- Job: starboard wing panel of a hand-thrown model aeroplane, taken off for transport.
- Datum: root face, on the rear rod's axis; distances run outboard, fore or aft, and up.
- Rear rod: 4 mm, reaching 290 out, in a 6 mm tube, 290 long, that stays in the panel.
- Joiner: 10 mm tube, 97 forward and 4 up, reaching 141 out. An 8 mm spar continues it to 396. A clamp 32 long and 14 in diameter grips it at 104 out; its ear, 11 wide, reaches 16 forward of the joiner's axis and its foot 15 aft.
- Body sockets: 18.4 × 5.4, 6.2 deep; 134 and 50 forward, 18 aft; 3.5 and 1.5 up, 2.3 down.
- Root fairing: chord 242, starting 158 forward; 27 thick.
- Aileron: 181 to 451 out, hinge 42 aft.
- Servo: 22.3 × 11.8 × 26.3, 32 across its lugs, arm down, axis 115 ahead of the hinge, at 316 out. Its lead leaves at the root, by a 12 mm hole in the body, 82 forward and level with the datum.
- Lift: 47 N up at 250 out.
- At least 0.11 m²; tip at most 581 out, as the span is limited to 1,300 and the root face is 69 from the centreline.
- If foam is chosen, the shop's weighs 150 g/l and fills down to about 3 mm.
- 6,000 a year; outdoors.

The panel is bead foam, moulded round the rear tube so that the tube's place comes from the mould. A panel 581 long gives 0.126 m². At about 16 mm mean thickness it would weigh 300 g solid, so it is cored from below. A 3.5 mm roof and five 4 mm ribs remain, and a rebate takes a separate flush skin.

The lift makes 47 × 0.25 = 11.8 N·m at the root, which belongs in the carbon and not in a thin foam roof. Joiner and spar lie in a 22 mm wide channel, open below and cut up to their axis. The foam above is grooved to their upper half, and lobes of the channel make room for the clamp. Lift pulls this foam up off the joiner, so a separate foam cover, grooved to the lower half of joiner and spar, is glued into the channel from below.

Three tabs, 18 × 5 and 6 long, enter the body's sockets with 0.2 mm clearance all round. The servo's pocket also opens downward, so servo, clamp and skin all go in from below. The trailing edge is 3.2 mm, which the beads can fill. The chord narrows outboard, and the tip sweeps up by 15 mm.

The model, in CadQuery:

```python
"""Right wing."""

import math
import cadquery as cq

LAND = 5  # foam round whatever is let into a rib
GLUE = 0.1  # bond line round whatever is let into the foam
WING_ROOT = (69, 305, 152.5)
WING = [(0, 0, 242, 27), (90, 0, 242, 27), (180, 0, 242, 27), (280, 4, 240, 26), (380, 17, 238, 24), (430, 32, 238, 22), (480, 51, 237, 19),
        (515, 66, 237, 16), (545, 86, 233, 13), (566, 112, 223, 10), (576, 137, 210, 7), (581, 164, 195, 4.5)]
INCIDENCE, DIHEDRAL, UPSWEEP_FROM, UPSWEEP = 1.9, 0.7, 470, 15
WING_FOIL = ([(0, 0.36), (0.15, 1), (0.45, 0.92), (0.72, 0.33)], [(0, -0.26), (0.12, -0.4), (0.4, -0.24), (0.7, -0.12)])
TRAILING_EDGE = 3.2  # the thinnest foam that fills
SPAR_Y, SPAR_Z, JOINER_D, JOINER_L, SPAR_D, SPAR_SPAN = 61, 4.5, 10, 420, 8, (46, 396)
REAR_Y = 158
REAR_Z = 0.5
REAR_TUBE_D = 6
REAR_TUBE_L = 290
TUBE_SEATS = (30, 110, 190, 265)
CHANNEL, CLAMP_AT = (-9, 13), 104
ROOT_TABS, ROOT_TAB = [(24, 4), (108, 2), (176, -1.8)], (6, 18, 5)  # place aft of and above the root's leading edge; reach, length, height
SKIN = [(6, 14), (270, 17), (380, 31), (430, 46), (480, 65), (515, 82), (535, 104), (535, 180), (500, 186), (176, 186), (170, 208), (6, 208)]
SKIN_T, ROOF_T, SKIN_LEDGE, WING_RIBS, RIB_W = 3.5, 3.5, 4, (104, 195, 297, 398, 470), 4
AILERON_MID, AILERON_L, AILERON_Y, AILERON_LAND = 316, 270, 200, -1.2  # both ailerons alike
AILERON_SERVO = (-115, 4.8)  # ahead of and above the hinge
TAPE_W = 16
HINGE_GAP, HINGE_VEE, END_GAP = 0.7, 10.5, 1.6
SERVO_L = 22.3
SERVO_W = 11.8
SERVO_BASE = -30.1
SERVO_LUGS = 32
SERVO_LUG_X = -13.1
CLAMP_L = 32
CLAMP_D = 14
CLAMP_EAR = -16
CLAMP_EAR_W = 11
CLAMP_FOOT = 15
PRISM = (-25, 35)  # heights that reach right through the wing


def tan(angle):
    return math.tan(math.radians(angle))


def between(x, y, z):
    """A block between two values on each axis."""
    return cq.Solid.makeBox(x[1] - x[0], y[1] - y[0], z[1] - z[0], cq.Vector(x[0], y[0], z[0]))


def rod(d, x0, x1, y, z):
    """A round bar along X."""
    return cq.Solid.makeCylinder(d / 2, x1 - x0, cq.Vector(x0, y, z), cq.Vector(1, 0, 0))


def faired(rows, count):
    """Rows at even steps, on curves that pass through the given ones and never overshoot them."""
    steps = [math.hypot(b[0] - a[0], max(abs(v - u) for u, v in zip(a[1:4], b[1:4]))) for a, b in zip(rows, rows[1:])]
    rates = [[(v - u) / h for u, v in zip(a, b)] for a, b, h in zip(rows, rows[1:], steps)]
    slopes = [rates[0], *([2 * p * q / (p + q) if p * q > 0 else 0 for p, q in zip(a, b)] for a, b in zip(rates, rates[1:])), rates[-1]]
    out = []
    for i in range(count):
        s, k = i * sum(steps) / (count - 1), 0
        while k < len(steps) - 1 and s > steps[k]:
            s, k = s - steps[k], k + 1
        t, h = s / steps[k], steps[k]
        out.append([(1 + 2 * t) * (1 - t) ** 2 * a + t * (1 - t) ** 2 * h * p + t * t * (3 - 2 * t) * b + t * t * (t - 1) * h * q
                    for a, b, p, q in zip(rows[k], rows[k + 1], slopes[k], slopes[k + 1])])
    return out


def chord_height(x, y):
    return x * tan(DIHEDRAL) - y * tan(INCIDENCE) + UPSWEEP * (max(x - UPSWEEP_FROM, 0) / (WING[-1][0] - UPSWEEP_FROM)) ** 2.5


def foil_section(x, nose, tail, thickness):
    """An aerofoil across X, on the chord line that chord_height gives."""
    def point(along, rise):
        y = nose + along * (tail - nose)
        return cq.Vector(x, y, chord_height(x, y) + rise)
    ends = point(1, TRAILING_EDGE / 2), point(1, -TRAILING_EDGE / 2)
    sides = [cq.Edge.makeBezier([point(0, 0), *(point(a, r * thickness + math.copysign(a * a * TRAILING_EDGE / 4, r)) for a, r in side), end])
             for side, end in zip(WING_FOIL, ends)]
    return cq.Wire.assembleEdges([*sides, cq.Edge.makeLine(*ends)])


AILERON_HINGE = cq.Location((AILERON_MID, AILERON_Y, chord_height(AILERON_MID, AILERON_Y) + AILERON_LAND), (0, 1, 0), -DIHEDRAL)
SERVO_PLACE = AILERON_HINGE * cq.Location((0, *AILERON_SERVO))
AILERON_SPAN = (AILERON_MID - AILERON_L / 2, AILERON_MID + AILERON_L / 2)


def root_tabs():
    reach, length, height = ROOT_TAB
    return cq.Workplane("YZ", origin=(1, 0, 0)).pushPoints(ROOT_TABS).slot2D(length, height).extrude(-reach - 1)


def surface_bay(hinge, span):
    """The cut-out for a control surface, between two span stations."""
    lean, gap = 20 * tan(HINGE_VEE), HINGE_GAP / 2
    behind = (
        cq.Workplane("YZ")
        .polyline([(-TAPE_W / 2 - 0.5, -20), (-TAPE_W / 2 - 0.5, 0), (-gap, 0), (-gap - lean, 20), (90, 20), (90, -20)])
        .close()
        .extrude(200, both=True)
    )
    return cq.Workplane(obj=behind.val().moved(hinge)).intersect(between((span[0] - END_GAP, span[1] + END_GAP), (0, 300), (-40, 40)))


def servo_pocket(roof):
    """Open below, with slots for the lugs and room for the arm."""
    front, middle = -SERVO_W / 2 - GLUE, (SERVO_L - SERVO_W) / 2
    return [between((SERVO_BASE - GLUE, 3.5), (front, front + SERVO_L + 2 * GLUE), (-20, roof)),
            between((SERVO_LUG_X - 1.2, SERVO_LUG_X + 1.2), (middle - SERVO_LUGS / 2 - 0.5, middle + SERVO_LUGS / 2 + 0.5), (-20, roof))]


def clamp_room(low, high):
    ear, body = CLAMP_EAR_W / 2 + 1.5, CLAMP_L / 2 + 0.5
    return (
        cq.Workplane(obj=between((CLAMP_AT - body, CLAMP_AT + body), (SPAR_Y + CHANNEL[0], SPAR_Y + CLAMP_FOOT + 1), (low, high)))
        .union(between((CLAMP_AT - ear, CLAMP_AT + ear), (SPAR_Y + CLAMP_EAR - 3, SPAR_Y), (low, high)))
    )


def spar_channel(low, high):
    """The spar channel, with lobes for the clamp's ear and foot."""
    return clamp_room(low, high).union(between((-1, SPAR_SPAN[1] + 2), (SPAR_Y + CHANNEL[0], SPAR_Y + CHANNEL[1]), (low, high)))


def skin_prism(inset):
    """The skin's outline carried right through the wing: it runs round the spar channel, the rear tube and the servo's seat."""
    servo_x, servo_y, _ = SERVO_PLACE.toTuple()[0]
    seat_x = servo_x + SERVO_BASE - LAND
    tube_room = (REAR_TUBE_D + LAND) / 2
    height = PRISM[1] - PRISM[0]
    return (
        cq.Workplane("XY", origin=(0, 0, PRISM[0]))
        .polyline(SKIN)
        .close()
        .extrude(height)
        .cut(spar_channel(*PRISM))
        .cut(between((-REAR_TUBE_L - LAND, REAR_TUBE_L + LAND), (REAR_Y - tube_room, REAR_Y + tube_room), PRISM))
        .cut(between((seat_x, seat_x + 2 * LAND + 4 - SERVO_BASE), (SPAR_Y, servo_y + SERVO_LUGS - LAND), PRISM))
        .faces(">Z")
        .wires()
        .toPending()
        .offset2D(-inset, "intersection")
        .extrude(-height, combine=False)
    )


def wing_cells(skin):
    cells = skin_prism(SKIN_LEDGE)
    for x in WING_RIBS:
        cells = cells.cut(between((x - RIB_W / 2, x + RIB_W / 2), (-250, 250), PRISM))
    return cells.intersect(skin.moved(cq.Location((0, 0, -ROOF_T))))


def wing_panel():
    skin = cq.Solid.makeLoft([foil_section(*row) for row in faired(WING, 60)])
    joiner_end = JOINER_L / 2 - WING_ROOT[0] + 1
    wing = (
        cq.Workplane(obj=skin)
        .cut(wing_cells(skin))
        .cut(skin_prism(-GLUE).cut(skin.moved(cq.Location((0, 0, SKIN_T + GLUE)))))  # rebate for the skin
        .union(root_tabs())
        .cut(surface_bay(AILERON_HINGE, AILERON_SPAN))
        .cut(spar_channel(SPAR_Z - 25, SPAR_Z))
        .cut(rod(JOINER_D + 0.2, -1, joiner_end, SPAR_Y, SPAR_Z))
        .cut(rod(SPAR_D + 0.05, joiner_end, SPAR_SPAN[1] + 2, SPAR_Y, SPAR_Z))
        .cut(clamp_room(SPAR_Z, SPAR_Z + CLAMP_D / 2 + 0.02))
    )
    for block in servo_pocket(SERVO_W / 2):
        wing = wing.cut(block.moved(SERVO_PLACE))
    # The servo's lead turns into the channel
    wing = wing.cut(between((SERVO_BASE - GLUE, SERVO_LUG_X), (-13, 0), (-20, 2.5)).moved(SERVO_PLACE))
    # The rear tube is moulded in, and the blades that held it leave slots
    wing = wing.cut(rod(REAR_TUBE_D, -1, REAR_TUBE_L, REAR_Y, REAR_Z))
    for x in TUBE_SEATS:
        wing = wing.cut(between((x - 1, x + 1), (REAR_Y - 4, REAR_Y + 4), (-20, REAR_Z - 1)))
    return wing


# Its origin is at the root, on the axis of the moulded-in tube
port_piece = wing_panel().translate((0, -REAR_Y, -REAR_Z))

result = port_piece.mirror("YZ")
```
